A rubber bumper runs round each of our two carts, but stops at the recess over the brake pedals. We want the recess's back wall protected as well, in line with the bumper. The wall is painted plastic and nearly upright, with 3° of draft. It is flat over 232 mm between its rounded corners. With the floor as zero, the bumper occupies 193 to 215 mm. The wall's upper edge is at 215 mm, and a removable cover begins 1 mm above it and slides straight out over your part, so nothing may rise past that edge. Shoes knock against the place, and it is mopped with disinfectant. One goes on each cart, 300 a year in all.

A flat strip of EPDM is enough: it takes knocks and stands up to disinfectant. It is cut by laser from 3 mm sheet, so 300 a year need no tool.

It is 22 mm high, from 193 to 215 mm, and so carries on the bumper's line and ends level with the wall's edge. The cover above slides out past it. The length is 216 mm on a flat of 232 mm. That leaves 8 mm at each end, and the strip never has to climb into the wall's rounded corners, where it would peel. Its own corners have a 2 mm radius, since a sharp one lifts first when a mop catches it. The whole back is glued, and there are no holes to collect dirt.

CAD program (FreeCAD, mm):

```python
"""Recess band, drawn lying on its back: x runs along the wall from its middle, y is the height over the floor, and z = 0 is the glued face."""

import FreeCAD as App
import Part
from FreeCAD import Vector

BAND_Z = (193, 215)
BAND = 3

band = Part.makeBox(216, BAND_Z[1] - BAND_Z[0], BAND, Vector(-108, BAND_Z[0], 0))
corners = [e for e in band.Edges if abs(e.CenterOfMass.z - BAND / 2) < 1e-6]

result = band.makeFillet(2, corners)
Part.show(result)
```
